A side brush on a robot vacuum needs its last gear and drive shaft, 300,000 a year. Heights run from the case's back: a nylon pinion of 19 teeth, module 0.5, shifted out by 0.3, with teeth up to 10.7 mm, drives it at 2.37 : 1 from 16 mm away, inside a room of 12 mm radius; it turns in an 8 mm bore between a floor at 1.4 mm and 5 mm, and in an 8.5 mm bore from 10.35 to 12.5 mm, with a loose 0.25 mm washer under that bore's 11.3 mm rim, while a 16.2 mm wheel on the pinion's axis passes from 4.6 to 6.9 mm. The brush takes a 5.7 mm square from 13 to 20 mm, with snap grooves in two sides at 16.5 mm and a 1.7 x 6 mm screw in its end, and loads that end with 0.127 N m, 100 N inward, 30 N outward or 50 N sideways.

The 50 N knock sets the shaft: 50 x 7 = 350 N mm at the square's root, about 16 MPa at its corners. Acetal stands that and slides well in plain bores, so wheel, journal and square are one moulding.

The wheel has 45 teeth on a 2.8 mm face, from 7.7 mm up, clear of the wheel below. An 8.3 mm journal and a 7.8 mm spigot guide the shaft about 8 mm apart. A push lands on the spigot's end, 0.15 mm above the floor, at 100 N / 18.1 mm² = 5.5 MPa. A pull lands on an 11.3 mm land under the washer.

A core from behind keeps the thick middle from sinking and runs on into the 1.35 mm screw pilot. Three spokes stiffen the 1.1 mm web. Slides form two beads, 0.25 mm high, for the snap grooves. Two gates feed the square's end, the thickest wall, in dimples that keep their marks off the brush.

CAD program (build123d, mm):

```python
"""Output wheel. Wheel, journal and square in one; heights are the case's."""

from collections import namedtuple
from math import acos, cos, pi, radians, sin, tan
from build123d import *

CASE_T = 12.5  # back face to output face
WALL = 1.4
DRAFT = 1
BORE_DRAFT = 0.5
LEAD_IN, BREAK, INSIDE_R = 0.3, 0.2, 0.3  # at the mouth of a bore, on small edges, in hidden corners
RIB_T = 1
CEILING_Z = CASE_T - WALL
Stage = namedtuple("Stage", "module pinion wheel face")
FIRST = Stage(0.4, 10, 38, 1.8)
SECOND = Stage(0.5, 10, 31, 2.3)
THIRD = Stage(0.5, 19, 45, 2.8)
PRESSURE_ANGLE = 20
SHIFT = 0.3  # pinions out, wheels in, in modules
WHEEL_THINNING = 0.08
LEVEL_GAP = 0.8  # between one wheel and the next; end float and rocking take 0.6 of it at most
FLOAT = 0.15  # at each end of a gear
FIRST_Z = 2  # underside of the first wheel
SECOND_Z = FIRST_Z + FIRST.face + LEVEL_GAP
THIRD_Z = SECOND_Z + SECOND.face + LEVEL_GAP
RIM_T, WEB_T = 1.2, 1.1
GATE_SINK = 0.3  # a gate's mark lies so far under the face round it
JOURNAL_BORE = 8.5
SPIGOT_BORE, RUNNING_PLAY = 8, 0.2
JOURNAL_D = JOURNAL_BORE - RUNNING_PLAY
JOURNAL_PROUD = 0.5
SPIGOT_D, SPIGOT_Z = SPIGOT_BORE - RUNNING_PLAY, WALL + FLOAT  # its end takes the push on the brush to the body's floor
OUTPUT_CORE_D, OUTPUT_NECK_D = 5.2, 2.2
THRUST_D, THRUST_H = 11.3, 0.3  # the land on the wheel's web
THRUST_Z = THIRD_Z + (THIRD.face + WEB_T) / 2 + THRUST_H
SPOKES, SPOKE_SINK = 3, 0.3  # they stand back from the rim's face
SQUARE, SQUARE_L, SQUARE_CORNER = 5.7, 7, 0.5  # the brush's drive
BEAD_Z, BEAD_L, BEAD_H, BEAD_W = 3.5, 1.6, 0.25, 4.4  # detent for the brush's hub, on two flats
SQUARE_Z = CASE_T + JOURNAL_PROUD
TIP_Z = SQUARE_Z + SQUARE_L
DIMPLE_D, DIMPLE_R, DIMPLE_TURN, DIMPLES = 1.4, 2.4, 45, 2  # for the gates, in opposite corners of the square's end
BRUSH_SCREW_L = 6
BRUSH_PILOT = 1.35
SLOPE = tan(radians(DRAFT))
BORE_SLOPE = tan(radians(BORE_DRAFT))
HANGING = (Align.CENTER, Align.CENTER, Align.MAX)


def rising(sketch, z):
    """The sketch's faces at that height, looking toward the brush."""
    return [f if f.normal_at().Z > 0 else -f for f in sketch.moved(Pos(0, 0, z)).faces()]


def half_section(*points):
    """A profile of (radius, z) points, to be turned about Z; a third number rounds that corner."""
    with BuildSketch(Plane.XZ) as sketch:
        with BuildLine():
            Polyline([p[:2] for p in points], close=True)
        make_face()
        for r, z, radius in (p for p in points if len(p) == 3):
            fillet(sketch.vertices().sort_by_distance((r, z, 0))[0], radius)
    return sketch.sketch


def tip_radius(module, teeth, shift):
    return module * (teeth / 2 + 1 + shift)


def root_radius(module, teeth, shift):
    return module * (teeth / 2 - 1.25 + shift)


def tooth_gaps(module, teeth, shift, thinning):
    """The gaps of an involute spur gear with rounded roots; one tooth lies on X."""
    alpha = radians(PRESSURE_ANGLE)
    pitch, root = module * teeth / 2, root_radius(module, teeth, shift)
    base, foot, top = pitch * cos(alpha), root + module / 4, tip_radius(module, teeth, shift) + module / 10
    half_tooth = (module * (pi / 2 + 2 * shift * tan(alpha)) - thinning) / (2 * pitch) + tan(alpha) - alpha

    def flank(r, side):
        roll = acos(min(base / r, 1))
        turn = side * (pi / teeth - half_tooth + tan(roll) - roll)
        return r * cos(turn), r * sin(turn)

    start = max(base, foot)
    radii = [start + (top - start) * (k / 5) ** 1.5 for k in range(6)]
    with BuildSketch() as gap:
        with BuildLine():
            ThreePointArc(flank(foot, -1), (root, 0), flank(foot, 1))
            for side in (-1, 1):
                if base > foot:
                    Line(flank(foot, side), flank(base, side))
                Spline([flank(r, side) for r in radii])
            ThreePointArc(flank(top, -1), (top, 0), flank(top, 1))
        make_face()
    with BuildSketch() as gaps:
        with PolarLocations(0, teeth, start_angle=180 / teeth):
            add(gap.sketch)
    return gaps.sketch


def wheel_gaps(stage):
    return tooth_gaps(stage.module, stage.wheel, -SHIFT, WHEEL_THINNING)


def seat(diameter, z_floor, z_mouth, lead=LEAD_IN, slope=0):
    """The room of a bore with a lead-in at its mouth."""
    way, r = (1 if z_mouth > z_floor else -1), diameter / 2
    r_mouth = r + slope * abs(z_mouth - z_floor)
    with BuildPart() as part:
        revolve(half_section((0, z_floor), (r, z_floor), (r_mouth, z_mouth - way * lead), (r_mouth + lead * tan(radians(30)), z_mouth), (0, z_mouth)), Axis.Z)
    return part.part


def rim_radius(stage):
    """Inside of a wheel's rim."""
    return root_radius(stage.module, stage.wheel, -SHIFT) - RIM_T


tip, rim = tip_radius(THIRD.module, THIRD.wheel, -SHIFT), rim_radius(THIRD)
top, web_top = THIRD_Z + THIRD.face, THRUST_Z - THRUST_H
web_z, end, spigot, journal = web_top - WEB_T, SPIGOT_Z, SPIGOT_D / 2, JOURNAL_D / 2
core, neck, screw_tip = OUTPUT_CORE_D / 2, OUTPUT_NECK_D / 2, TIP_Z - BRUSH_SCREW_L
with BuildPart() as wheel:
    revolve(half_section((0, end), (spigot - LEAD_IN, end), (spigot, end + LEAD_IN),
                         (spigot + (web_z - end) * BORE_SLOPE, web_z, INSIDE_R), (rim, web_z, INSIDE_R), (rim, THIRD_Z), (tip - BREAK, THIRD_Z), (tip, THIRD_Z + BREAK),
                         (tip, top), (rim, top), (rim, web_top, INSIDE_R), (THRUST_D / 2, web_top), (THRUST_D / 2, THRUST_Z), (journal, THRUST_Z),
                         (journal, SQUARE_Z - BREAK), (journal - BREAK, SQUARE_Z), (0, SQUARE_Z)), Axis.Z)
    extrude(rising(wheel_gaps(THIRD), THIRD_Z), THIRD.face, mode=Mode.SUBTRACT)
    # spokes under the web
    with BuildSketch(Plane.XY.offset(THIRD_Z + SPOKE_SINK)):
        with PolarLocations(0, SPOKES):
            Rectangle(rim + RIM_T / 2, RIB_T, align=(Align.MIN, Align.CENTER))
    extrude(amount=web_z - THIRD_Z - SPOKE_SINK)
    # the square with its two beads
    with BuildSketch(Plane.XY.offset(SQUARE_Z)):
        RectangleRounded(SQUARE, SQUARE, SQUARE_CORNER)
    extrude(amount=SQUARE_L, taper=BORE_DRAFT)
    chamfer(wheel.faces().sort_by(Axis.Z)[-1].edges(), LEAD_IN)
    bead_r = (BEAD_L**2 / 4 + BEAD_H**2) / (2 * BEAD_H)
    with BuildSketch(Plane.XZ):
        with Locations((0, SQUARE_Z + BEAD_Z)), GridLocations(SQUARE + 2 * (BEAD_H - bead_r - BEAD_Z * BORE_SLOPE), 0, 2, 1):
            Circle(bead_r)
    extrude(amount=BEAD_W / 2, both=True)
    # cored from behind, up to the pilot of the brush screw
    revolve(half_section((0, end), (core + (CEILING_Z - end) * BORE_SLOPE, end), (core, CEILING_Z), (neck, SQUARE_Z), (neck - (screw_tip - SQUARE_Z) * SLOPE, screw_tip), (0, screw_tip)),
            Axis.Z, mode=Mode.SUBTRACT)
    add(seat(BRUSH_PILOT, screw_tip, TIP_Z, lead=2 * LEAD_IN), mode=Mode.SUBTRACT)
    # dimples for the gates
    with Locations((0, 0, TIP_Z)), PolarLocations(DIMPLE_R, DIMPLES, start_angle=DIMPLE_TURN):
        Cylinder(DIMPLE_D / 2, GATE_SINK, align=HANGING, mode=Mode.SUBTRACT)

result = wheel.part
```
